A laser cutting machine draws its fumes through a square duct under the table. Two equal pieces make the duct; this is one of them.

- Outside of the finished duct: 220 x 220 mm, to match the plate that closes its front end; the rear end is welded to a wider bulkhead. Length 3600 mm.
- It lies on four cross tubes, 50, 1230, 2410 and 3590 mm from the front end.
- Air leaves at the rear through a 190 mm round opening.
- Three pairs of scrap hoppers lie along the duct's two sides, centred 640, 1820 and 3000 mm from the front end. They narrow downward, to 410 mm long near the duct's underside. Air must enter from both sides of the duct, within the hoppers only.
- At each pair, the two sides together must open at least as far as the exhaust.
- Hot scrap and sparks fall past it.
- 400 pieces a year.

If two equal pieces are to close a square, each can be an angle: one side and the top, with the second piece turned over for the other side and the bottom. That takes a single bend in 3 mm steel, laser-cut flat with all its openings. The thickness stands up to sparks and to welding.

Each leg is 217 mm wide, 3 mm short of the full 220. The two pieces then meet edge to edge at the open corners and leave a groove for the weld.

Only the side wall has inlets. Each hopper gets five upright slots of 30 x 110 mm at 90 mm pitch. The row is 390 mm long and stays inside the 410 mm to which the hopper narrows. One slot opens 3100 mm², so ten slots, five from each side, give 31,000 mm² against 28,400 mm² for the exhaust opening. Upright slots leave 60 mm of wall between them and uncut strips above and below, so the side stays stiff.

CAD program (OpenSCAD, mm):

```openscad
// Duct half.
//
// Two of them, one turned over about its length, make the square duct; each hopper has a row of inlets.
//
// The origin is the middle of the finished duct, with its front end at y = -1800; BAR_Y, BAY_Y and DUCT_Y count from the machine's front.

$fn = 96;

PLATE = 3;
CROSS_BAR = [20, 150];
BAY = 1180;
BAR_Y = [for (k = [0 : 3]) 275 + BAY * k];
BAY_Y = [for (k = [0 : 2]) BAR_Y[k] + BAY / 2];
DUCT = 220;
DUCT_Y = [225, BAR_Y[3] + CROSS_BAR[0] / 2];
INLET = [30, 110];
INLET_PITCH = 90;

middle = (DUCT_Y[0] + DUCT_Y[1]) / 2;
eps = 0.1;

// A quadrant with its corner rounded about the centre of the bend.
module bend(r) {
    centre = DUCT / 2 - 2 * PLATE;
    offset(r = r)
        translate([centre - 2 * DUCT, centre - 2 * DUCT])
            square(2 * DUCT);
}

// The section of the folded strip, with an inner radius of one plate thickness.
module folded() {
    intersection() {
        difference() {
            bend(2 * PLATE);
            bend(PLATE);
        }
        translate([PLATE - DUCT / 2, PLATE - DUCT / 2])
            square(DUCT - PLATE);
    }
}

module inlet() {
    hull()
        for (side = [-1, 1])
            translate([0, side * (INLET[1] - INLET[0]) / 2])
                circle(d = INLET[0]);
}

module duct_half() {
    difference() {
        rotate([90, 0, 0])
            linear_extrude(height = DUCT_Y[1] - DUCT_Y[0], center = true)
                folded();

        for (y = BAY_Y, k = [-2 : 2])
            translate([DUCT / 2 - PLATE - eps, y - middle + k * INLET_PITCH, 0])
                rotate([90, 0, 90])
                    linear_extrude(height = PLATE + 2 * eps)
                        inlet();
    }
}

duct_half();
```
